Lift for a 200 g camera quadcopter comes from four 3-inch propellers. This one turns anticlockwise seen from above. Datum: the motor's top face, on its axis.

- Diameter 76.2 mm; the next rotor's axis is 82 mm away.
- Thrust of 2.7 N at about 38,000 rpm, with at most 21 mN m of torque. Top speed is 45,000 rpm.
- The motor offers a 1.5 mm shaft end, 4 mm tall, for centring, and two M2 threads 5 mm apart and 2.8 mm deep.
- Screws are M2 x 8 with heads 4 mm across. They must not come out below the thread.
- Learners hit things, so blades should bend before they shatter, also in the cold.
- Two per craft, 600 a year.

Thin, tough blades in this number point to moulded PA6. Fresh from the mould it is dry and cracks easily from a nick, most of all in the cold, so the propellers must be conditioned to about 2.5% water before they are packed. Whether they then still bend in frost has to be tried; if they crack, the material must change. I use three blades with true aerofoil sections. At 26 mm radius the chord rises 1.8 mm over 7.4 mm, a pitch of 2π x 26 x 0.243 = 40 mm. Thrust still has to be measured.

Blade thickness falls from 1.55 mm near the hub to 0.65 mm at the tip, with a 0.4 mm trailing edge so that the mould fills. At 45,000 rpm a blade pulls with about 80 N on a 7 mm² root, or 11 MPa before bending. A 0.8 mm fillet spreads this into the hub.

The hub is 9.8 mm across and 5.5 mm high, so an 8 mm screw enters the motor by 2.5 mm. Its 1.5 mm hole is a push fit on the shaft. Two pockets cored from below thin the hub's thick parts, and its wall drafts both ways from mid-height.

The model, in build123d:

```python
"""Propeller CCW."""

from math import acos, hypot, radians, sin, sqrt, tan
from build123d import *

M2_CLEAR = 2.2
PILOT_D = 1.5
PROP_D, BLADES, HUB_D, HUB_H, PROP_SCREW_PITCH, PROP_HOLE = 76.2, 3, 9.8, 5.5, 5, M2_CLEAR
PILOT_HOLE = PILOT_D  # a push fit, which centres the propeller
HUB_DRAFT, HUB_EDGE_R, ROOT_R = 1.5, 0.3, 0.8  # the draft runs both ways from half the hub's height
HUB_POCKET_Y, HUB_POCKET_D, HUB_POCKET_H = 2.85, 2.2, 4.3  # cored from below
TRAILING_T, CAMBER = 0.4, 0.04  # the thinnest trailing edge that the mould fills
BLADE = [(3.2, 2.3, 3.9, -2.6, 1.3, 1.9), (6, 2.9, 4.2, -3.1, 1.0, 1.55), (9, 3.5, 4.6, -3.9, 0.7, 1.25), (12.5, 4.1, 4.8, -4.7, 0.8, 1.05), (18.5, 4.3, 4.6, -4.6, 1.6, 0.85),
         (26, 3.9, 4.2, -3.5, 2.4, 0.75), (33, 2.9, 3.9, -2.4, 2.9, 0.7), (38.2, 2, 3.7, -1.8, 3.1, 0.65)]
UP = (Align.CENTER, Align.CENTER, Align.MIN)


def profile(corners):
    """The face within straight lines whose corners (x, y, radius) are rounded."""
    edges, ends = [], []
    for before, (x, y, r), after in zip(corners[-1:] + corners[:-1], corners, corners[1:] + corners[:1]):
        corner = Vector(x, y)
        back, on = (Vector(*before[:2]) - corner).normalized(), (Vector(*after[:2]) - corner).normalized()
        half = acos(back.dot(on)) / 2
        ends.append((corner + back * r / tan(half), corner + on * r / tan(half)))
        if r:
            edges.append(Edge.make_three_point_arc(ends[-1][0], corner + (back + on).normalized() * (r / sin(half) - r), ends[-1][1]))
    edges += [Edge.make_line(a[1], b[0]) for a, b in zip(ends, ends[1:] + ends[:1])]
    face = Face(Wire(edges))
    return face if face.normal_at().Z > 0 else -face


PROP_HOLES = [(side * PROP_SCREW_PITCH / 2, 0) for side in (1, -1)]


def blade_line(row, hand, side, stations=(1, 0.75, 0.5, 0.25, 0)):
    """Points at these shares of the chord from the leading edge: on the blade's back (side 1), its camber line (0) or its face (-1). The thickness is that of the NACA four-digit aerofoils."""
    x, y1, z1, y0, z0, thick = row
    full = lambda u: 10 * (0.2969 * sqrt(u) - 0.126 * u - 0.3516 * u ** 2 + 0.2843 * u ** 3 - 0.1036 * u ** 4)
    half = lambda u: ((thick - 0.3 * TRAILING_T) * full(u) + TRAILING_T * u) / 2
    return [Vector(x, hand * (y1 + (y0 - y1) * u), z1 + (z0 - z1) * u + 4 * u * (1 - u) * (y1 - y0) * CAMBER + side * half(u)) for u in stations]


def blade_section(row, hand):
    """One curve from the trailing edge round the nose and back."""
    stations = [(k / 6) ** 2 for k in range(7)]
    points = blade_line(row, hand, 1, stations[::-1]) + blade_line(row, hand, -1, stations[1:])
    return Face(Wire([Edge.make_spline(points, parameters=list(range(len(points)))), Edge.make_line(points[-1], points[0])]))


hand = 1

tip = PROP_D / 2
with BuildPart() as blade:
    loft([blade_section(row, hand) for row in BLADE])
    extrude(profile([(x, hand * y, r) for x, y, r in ((0, -8, 0), (tip - 5, -8, 0), (tip, -1.6, 1), (tip - 0.2, 1.4, 2), (tip - 6, 8, 0), (0, 8, 0))]), amount=HUB_H, mode=Mode.INTERSECT)
with BuildPart() as propeller:
    end = HUB_D / 2 - HUB_H / 2 * tan(radians(HUB_DRAFT))
    revolve(Plane.XZ.rotated((0, 0, 60)) * profile([(0, 0, 0), (end, 0, 0), (HUB_D / 2, HUB_H / 2, 0), (end, HUB_H, HUB_EDGE_R), (0, HUB_H, 0)]))
    with PolarLocations(0, BLADES):
        add(blade.part)
    fillet(propeller.edges().filter_by(GeomType.BSPLINE).filter_by(lambda e: all(hypot((e @ t).X, (e @ t).Y) < HUB_D / 2 + 0.1 for t in (0, 0.5, 1))), ROOT_R)
    Cylinder(PILOT_HOLE / 2, HUB_H, align=UP, mode=Mode.SUBTRACT)
    with Locations(*PROP_HOLES):
        Cylinder(PROP_HOLE / 2, HUB_H, align=UP, mode=Mode.SUBTRACT)
    with Locations((0, HUB_POCKET_Y), (0, -HUB_POCKET_Y)):
        Cone(HUB_POCKET_D / 2, HUB_POCKET_D / 2 - HUB_POCKET_H * tan(radians(HUB_DRAFT)), HUB_POCKET_H, align=UP, mode=Mode.SUBTRACT)

result = propeller.part
```
